Back half of a toy's two-handed controller; it also houses the batteries. Datum: midway between the sticks, z = 0 on the back, y toward the aerial.

- Front half: meets at z = 19 on an outline 130 x 99 mm. Four 2.2 x 6.5 mm screws at (±21.5, 18.6) and (±51, -48).
- Circuit board: underside at z = 17.4; no screw holds it below y = -5.5, so it needs propping there.
- Two LR03 cells, up to 10.5 x 44.5 mm, along x at y = -3 and -14, z = 7.3. End plates 0.3 mm thick with 3.4 mm tags through the bay's roof; springs 5 mm long when fitted.
- Door 54 x 25.6 x 1.5 mm, centred at y = -8.5. Two 6 mm tabs at x = ±12 hook past its lower edge; a tongue 7.8 mm wide carries the screw at (0, 8.6) in a cup 7.4 mm across and 3.4 mm deep; 2.2 mm thread from z = 7.1.
- Aerial neck 6.4 mm at y = 28.3, z = 19.
- 1.5 m drops; no slides; 200,000 yearly.

Moulded ABS with 1.8 mm walls suits a case that is dropped. Everything opens toward the back or the seam, so two plates form it.

The cell bay is 49.9 mm long: a 44.3 mm cell, a 5 mm spring and two 0.3 mm plates. Two saddles of 5.3 mm radius centre cells up to 10.5 mm. Lugs on the roof hold the plates against the end walls, and slots let their tags through.

The case screws sit in 4.8 mm wells with a 1.6 mm floor, leaving 4.9 mm of thread for the front half. A lip 1.5 mm high locates the two halves. Two props stand on the bay's roof under the board, where it would otherwise bend.

The door's seat has 0.15 mm play all round. Its tabs pass through notches and hook under the back wall. The aerial's hole is split at the seam, so the halves close round its neck. The back bulges between the grips.

The part in build123d (millimetres):

```python
"""Rear shell."""

import math
from functools import cache
from itertools import accumulate
from build123d import *

UP = (Align.CENTER, Align.CENTER, Align.MIN)
DOWN = (Align.CENTER, Align.CENTER, Align.MAX)
DRAFT = 1  # degrees, on walls, posts and bosses
CASE_WALL, CASE_SEAM, FACE, CASE_DRAFT = 1.8, 19, 35, 1.5
SEAM_LINE = [(0, 27), (15, 26.5), (28, 24.5), (39, 19.5), (46.5, 11.5), (50.5, 3), (54.5, -8), (59.5, -25), (63.5, -42), (65, -54.5),
             (63, -64.5), (58.5, -69.5), (52.5, -70.5), (45, -67), (38, -58.5), (32.5, -47), (26, -36.5), (18.5, -29.5), (10, -28), (0, -28.5)]
FACE_LINE = [(0, 24.5), (15, 24), (27, 22), (37.5, 17.5), (44.5, 10), (48, 2), (51.5, -9), (55, -25), (57.5, -41), (58.5, -52),
             (57.5, -59), (55.5, -61.5), (53, -62), (48.5, -59), (43.5, -52), (37.5, -41.5), (30, -31.5), (20, -25.5), (10, -24), (0, -24)]
BACK_LINE = [(0, 20), (14, 19.5), (25, 17.5), (34, 14), (40, 8), (43.5, 1), (47, -9), (51, -25), (54, -40), (55.5, -48.5),
             (55.5, -53.5), (54.5, -55.5), (52.5, -56), (50, -54), (46.5, -48.5), (41, -39), (32.5, -30), (20.5, -25), (10, -25.5), (0, -26.5)]
SHOULDER = [(0, 0), (0.28, 0.04), (0.53, 0.15), (0.73, 0.32), (0.88, 0.54), (0.965, 0.77), (1, 1)]  # share of the height, share of the way in
LIP_H = 1.5
LIP_W = 0.85
CONSOLE_Y = 28.3
CONSOLE_W = 30.6
CONSOLE_BACK = 9
BELLY_Y, BELLY_R, BELLY_W, BELLY_EDGE = -28.2, 42, 36, 2.5  # the back bulges between the grips
AERIAL_NECK_D = 6.6
TX_BOARD_T = 1.6
CASE_SCREW_D = 2.2
CASE_BOSS_D = 4.6
CASE_WELL_D = 4.8
CASE_SCREWS = [(s * x, y) for x, y in ((21.5, 18.6), (51, -48)) for s in (-1, 1)]
BOARD_RESTS = [(-22, -18), (22, -18)]
AAA_L = 44.3
WELL_Y, AAA_PITCH, AAA_Z, WELL_ROOF, WELL_WALL = -8.5, 11, 7.3, 12.8, 1.5
SADDLES = (-12, 12)
SADDLE_T = 1.1
SADDLE_R = 5.3
SADDLE_FOOT = 9.3
SPRING_L = 5
CONTACT_T = 0.3
TAG_W = 3.4
LUG_H = 1.5
WELL_L, WELL_W = AAA_L + SPRING_L + 2 * CONTACT_T, 2 * AAA_PITCH + 0.4
DOOR_L, DOOR_W, DOOR_T, DOOR_PLAY, DOOR_SCREW_Y, DOOR_CUP_D, DOOR_CUP_SEAT, DOOR_CUP_H = 54, 25.6, 1.5, 0.15, 8.6, 7.4, 2.1, 3.4
DOOR_TABS, DOOR_TAB_W, DOOR_TAB_OUT = (-12, 12), 6, 1.6
DOOR_SCREW_L = 10
DOOR_NECK_L = 5
DOOR_PILOT_Z, DOOR_PILOT_DEPTH = DOOR_CUP_SEAT + DOOR_NECK_L + 0.1, DOOR_SCREW_L - DOOR_NECK_L + 0.7


def tan(degrees):
    return math.tan(math.radians(degrees))


@cache
def peg(d, height, draft=DRAFT):
    """A drafted round post of diameter d at z = 0 that narrows toward height, up or down."""
    with BuildPart() as post:
        with BuildSketch():
            Circle(d / 2)
        extrude(amount=height, taper=draft)
    return post.part


def turned(points, arc=360):
    """An (r, z) outline turned about z, evenly to both sides of +x."""
    with BuildPart() as ring:
        with BuildSketch(Plane.XZ.rotated((0, 0, -arc / 2 if arc < 360 else 0))):
            Polygon(*points, align=None)
        revolve(axis=Axis.Z, revolution_arc=arc)
    return ring.part


def both_sides(half):
    """A half outline that starts and ends on x = 0, made whole; it runs clockwise."""
    return [*half, *[(-x, y) for x, y in half[-2:0:-1]]]


def case_line(flat, share, inset):
    """The case's outline, that share of the way from the seam to a flat, moved inward."""
    seam = [Vector(p) for p in both_sides(SEAM_LINE)]
    line = [a + (Vector(b) - a) * share for a, b in zip(seam, both_sides(flat))]
    inward = [((line[(k + 1) % len(line)] - p).normalized() + (p - line[k - 1]).normalized()).normalized().rotate(Axis.Z, -90) for k, p in enumerate(line)]
    run = [0, *accumulate((b - a).length for a, b in zip(seam, seam[1:] + seam[:1]))]
    return Face(Wire([Edge.make_spline([p + n * inset for p, n in zip(line, inward)], periodic=True, parameters=run)]))


@cache
def case_half(front, inset=0.0):
    """One half of the case, lofted from the seam to its flat; with an inset, the room in it."""
    flat, height = (FACE_LINE, FACE - CASE_SEAM - inset) if front else (BACK_LINE, inset - CASE_SEAM)
    with BuildPart() as half:
        for rise, share in SHOULDER:
            with BuildSketch(Plane.XY.offset(CASE_SEAM + rise * height)):
                add(case_line(flat, share, inset * (1 - 0.75 * share) + abs(rise * height) * tan(CASE_DRAFT)))
        loft()
    return half.part


def lip_plug(inset, height):
    """The seam's outline, moved inward and raised: the lip and the room inside it."""
    with BuildPart() as plug:
        with BuildSketch(Plane.XY.offset(CASE_SEAM)):
            add(case_line(FACE_LINE, 0, inset))
        extrude(amount=height)
    return plug.part


def console_block(height, inset=0.0):
    """The square shoulder at the top edge, from the seam up or down, which holds the aerial."""
    with BuildPart() as block:
        with BuildSketch(Plane.XY.offset(CASE_SEAM)):
            with Locations((0, CONSOLE_Y - inset)):
                Rectangle(CONSOLE_W + 1 - 2 * inset, 11.5 - 2 * inset, align=(Align.CENTER, Align.MAX))
        extrude(amount=height, taper=CASE_DRAFT)
        if not inset:
            fillet(block.edges().filter_by(lambda e: abs(e.center().Z - CASE_SEAM) > 1), 1.2)
    return block.part


def screw_pilot(depth):
    """A cored pilot hole of 0.8 d with its lead-in, from z = 0 up."""
    r = 0.4 * CASE_SCREW_D
    return turned([(0, 0), (r + 0.3, 0), (r, 0.5), (r - 0.01 * depth, depth), (0, depth)])


def door_plan(grow=0.0):
    with BuildSketch() as plan:
        with Locations((0, WELL_Y)):
            RectangleRounded(DOOR_L + 2 * grow, DOOR_W + 2 * grow, 2 + grow)
        with Locations((0, DOOR_SCREW_Y - 3)):
            SlotCenterToCenter(6, DOOR_CUP_D + 0.4 + 2 * grow, rotation=90)
    return plan.sketch


def cell_well(grow=0.0):
    """The bay for two AAA cells, open to the back."""
    with BuildPart() as well:
        with BuildSketch(Plane.XY.offset(WELL_ROOF + grow)):
            with Locations((0, WELL_Y)):
                Rectangle(WELL_L + 2 * grow, WELL_W + 2 * grow)
        extrude(amount=-WELL_ROOF - grow, taper=-0.6)
    return well.part


@cache
def cell_saddles():
    # Two ribs across the bay's roof, hollowed for the cells
    with BuildPart() as saddles:
        with BuildSketch(Plane.XY.offset(WELL_ROOF + 0.3)):
            with Locations([(x, WELL_Y) for x in SADDLES]):
                Rectangle(SADDLE_T, WELL_W + 1)
        extrude(amount=SADDLE_FOOT - WELL_ROOF - 0.3, taper=DRAFT)
        with Locations((0, WELL_Y, AAA_Z)), GridLocations(0, AAA_PITCH, 1, 2):
            Cylinder(SADDLE_R, WELL_L, rotation=(0, 90, 0), mode=Mode.SUBTRACT)
    return saddles.part


@cache
def belly(inset=0.0):
    """The bulge of the back between the grips; with an inset, the room in it."""
    r, top, arc = BELLY_R - inset, CASE_SEAM - 2, math.degrees(BELLY_W / BELLY_R)
    with BuildPart() as bulge:
        with BuildSketch(Plane.XZ.rotated((0, 0, -90 - arc / 2))) as side:
            Polygon((r - 8, inset), (r - (top - inset) * tan(DRAFT), inset), (r, top), (r - 8, top), align=None)
            fillet(side.vertices().group_by(Axis.Y)[0].sort_by(Axis.X)[-1], BELLY_EDGE - inset)
        revolve(axis=Axis.Z, revolution_arc=arc)
    return bulge.part.moved(Pos(0, BELLY_Y + BELLY_R))


@cache
def make_rear_shell():
    # The back with its cell bay, door seat and screw wells
    seat, door_edge = CASE_SEAM - TX_BOARD_T, WELL_Y - DOOR_W / 2
    with BuildPart() as room:
        add(case_half(False, CASE_WALL))
        add(belly(CASE_WALL))
        add(lip_plug(CASE_WALL, LIP_H + 1))
        add(console_block(CONSOLE_BACK + CASE_WALL - CASE_SEAM, CASE_WALL))
        with Locations((0, CONSOLE_Y - 5, CASE_SEAM)):
            Box(CONSOLE_W + 1 - 2 * CASE_WALL, 7, LIP_H + 1, align=UP)
        add(cell_well(WELL_WALL), mode=Mode.SUBTRACT)
        extrude(door_plan(1.4), amount=DOOR_T + 1.6, mode=Mode.SUBTRACT)
        with Locations((0, DOOR_SCREW_Y)):
            add(peg(DOOR_CUP_D + 3.4, DOOR_CUP_H + 1.5), mode=Mode.SUBTRACT)
            add(peg(CASE_BOSS_D + 0.6, DOOR_PILOT_Z + DOOR_PILOT_DEPTH + 1.3), mode=Mode.SUBTRACT)
        with Locations([(x, y, CASE_SEAM) for x, y in CASE_SCREWS]):
            add(peg(CASE_WELL_D + 2.6, -CASE_SEAM, -0.7), mode=Mode.SUBTRACT)
        with Locations([(x, y, seat) for x, y in BOARD_RESTS]):
            add(peg(2.4, WELL_ROOF + 1 - seat, -DRAFT), mode=Mode.SUBTRACT)
    with BuildPart() as shell:
        add(case_half(False))
        add(belly())
        add(lip_plug(CASE_WALL - LIP_W + 0.1, LIP_H))
        add(console_block(CONSOLE_BACK - CASE_SEAM))
        add(room.part, mode=Mode.SUBTRACT)
        add(cell_well(), mode=Mode.SUBTRACT)
        extrude(door_plan(DOOR_PLAY), amount=DOOR_T, mode=Mode.SUBTRACT)
        with Locations((0, DOOR_SCREW_Y)):
            add(peg(DOOR_CUP_D + 0.4, DOOR_CUP_H), mode=Mode.SUBTRACT)
        with Locations((0, DOOR_SCREW_Y, DOOR_PILOT_Z)):
            add(peg(CASE_SCREW_D + 0.3, -DOOR_PILOT_Z, -DRAFT), mode=Mode.SUBTRACT)
            add(screw_pilot(DOOR_PILOT_DEPTH), mode=Mode.SUBTRACT)
        add(cell_saddles())
        with Locations([(x, y, seat) for x, y in CASE_SCREWS]):
            add(peg(CASE_WELL_D, -CASE_SEAM, -0.7), mode=Mode.SUBTRACT)
            Cylinder(CASE_SCREW_D / 2 + 0.15, 4, mode=Mode.SUBTRACT)
        # the door's tabs pass through the ledge and hook under the back wall
        with Locations([(x, door_edge - DOOR_TAB_OUT - 0.6, CASE_WALL) for x in DOOR_TABS]):
            Box(DOOR_TAB_W + 0.6, 6, 2.4, align=(Align.CENTER, Align.MIN, Align.MIN), mode=Mode.SUBTRACT)
        with Locations([(x, door_edge - DOOR_PLAY, 0) for x in DOOR_TABS]):
            Box(DOOR_TAB_W + 0.6, 4, CASE_WALL, align=(Align.CENTER, Align.MIN, Align.MIN), mode=Mode.SUBTRACT)
        # lugs behind which the contacts slide, clear of the cells' ends, and slots for their tags
        for end, ys in ((1, (-WELL_W / 2, 0, WELL_W / 2)), (-1, (-WELL_W / 2, WELL_W / 2))):
            with Locations([(end * (WELL_L / 2 - CONTACT_T - 0.55), WELL_Y + y, WELL_ROOF) for y in ys]):
                Box(0.9, 3.2, LUG_H, align=DOWN)
        with Locations([(end * (WELL_L / 2 - 0.5), WELL_Y + side * AAA_PITCH / 2, WELL_ROOF) for end, side in ((1, 1), (1, -1), (-1, 0))]):
            Box(1, TAG_W + 0.2, WELL_WALL, align=UP, mode=Mode.SUBTRACT)
        with Locations((0, CONSOLE_Y, CASE_SEAM)):
            Cylinder(AERIAL_NECK_D / 2, 6, rotation=(90, 0, 0), mode=Mode.SUBTRACT)
    return shell.part


result = make_rear_shell()
```
